- On an earthing switch's operating shaft this part has two jobs: to swing a lock lever, and to stop the shaft from turning back while a door is open.
- Datum: the shaft's axis (20 mm shaft) and the face of its bearing bracket.
- Lever: 8 mm thick, running on that face, with an upright slot 34.2 mm wide. Its pivot lies 90 mm under the shaft. Its tail, 180 mm below the pivot, must swing at least 16 mm as the shaft turns 180°.
- Pawl: with the door open it stands 21.9 to 33.9 mm to one side of the axis, between 9 and 21 mm from the bracket. Its top is 8.5 mm below the axis. On the other side a post stands 32 mm from the axis.
- The operator may force the shaft with 100 N m.
- One of the three places in each panel has no pawl.
- 1800 a year, indoors.

A 34 mm round set 4.5 mm off the shaft swings the lever's tail by 2 × 4.5 × 180 / 90 = 18 mm. The throw can't grow much: beside the 20 mm bore the thinnest wall is already 2.5 mm.

For the pawl a dog stands out beside the lever. It begins 8.4 mm from the bracket, clear of the 8 mm lever, and reaches 30 mm from the axis: 8 mm over the pawl, and 2 mm short of the post on the other side, which its corners, 30.6 mm from the axis, pass by 1.4 mm as the shaft turns. It is 14 mm wide and 8.6 mm thick. Forced with 100 N m, it meets the pawl near its tip, 29 mm from the axis, with 3.4 kN; bending where it leaves the round is about 90 MPa, low for C45.

Round and dog are milled from one block, and the 5.5 mm root fillets suit a 10 mm cutter. A 5 mm cross hole takes a spring pin, square to the dog. The place without a pawl gets the same piece.

The part in OpenSCAD (millimetres):

```openscad
// Eccentric. Once the blades are closed, its dog stands over the door's pawl.

$fn = 96;

SLIP = 0.03;
CROSS_PIN = 5;
PLAY = 0.2;  // end play of levers, rollers and collars
DRIVE_D = 20;
THROW = 4.5;
ECCENTRIC_D = 34;
ECCENTRIC_L = 17;
DOOR_LOCK_T = 8;
DOG_R = 30;  // on each eccentric, beside its lever
DOG_W = 14;
DOG_Z = DOOR_LOCK_T + 2 * PLAY;
ROOT_R = 5.5;  // fillets between dog and eccentric
TIP_R = 1;
eps = 0.01;

module boss(d, z0, z1) {
    translate([0, 0, z0]) cylinder(d = d, h = z1 - z0);
}

// Through hole along z
module hole(d) {
    translate([0, 0, -eps]) cylinder(d = d, h = ECCENTRIC_L + 2 * eps);
}

module cross_hole(d, z) {
    translate([0, 0, z]) rotate([90, 0, 0])
        cylinder(d = d, h = 2 * ECCENTRIC_D, center = true);
}

module dog_profile() {
    // Centre of the root fillet, tangent to the eccentric and the dog's side
    reach = ECCENTRIC_D / 2 + ROOT_R;
    root_y = DOG_W / 2 + ROOT_R;
    root_x = THROW + sqrt(reach * reach - root_y * root_y);
    // Height at which the fillet meets the eccentric
    tangent_y = root_y * ECCENTRIC_D / 2 / reach;

    offset(r = TIP_R) offset(delta = -TIP_R)
        translate([0, -DOG_W / 2]) square([DOG_R, DOG_W]);

    difference() {
        translate([THROW, -tangent_y])
            square([root_x - THROW, 2 * tangent_y]);
        for (side = [-1, 1])
            translate([root_x, side * root_y]) circle(r = ROOT_R);
    }
}

difference() {
    union() {
        translate([0, 0, DOG_Z])
            linear_extrude(height = ECCENTRIC_L - DOG_Z) dog_profile();
        translate([THROW, 0, 0]) boss(ECCENTRIC_D, PLAY, ECCENTRIC_L);
    }
    hole(DRIVE_D + SLIP);
    cross_hole(CROSS_PIN, ECCENTRIC_L - 5);
}
```
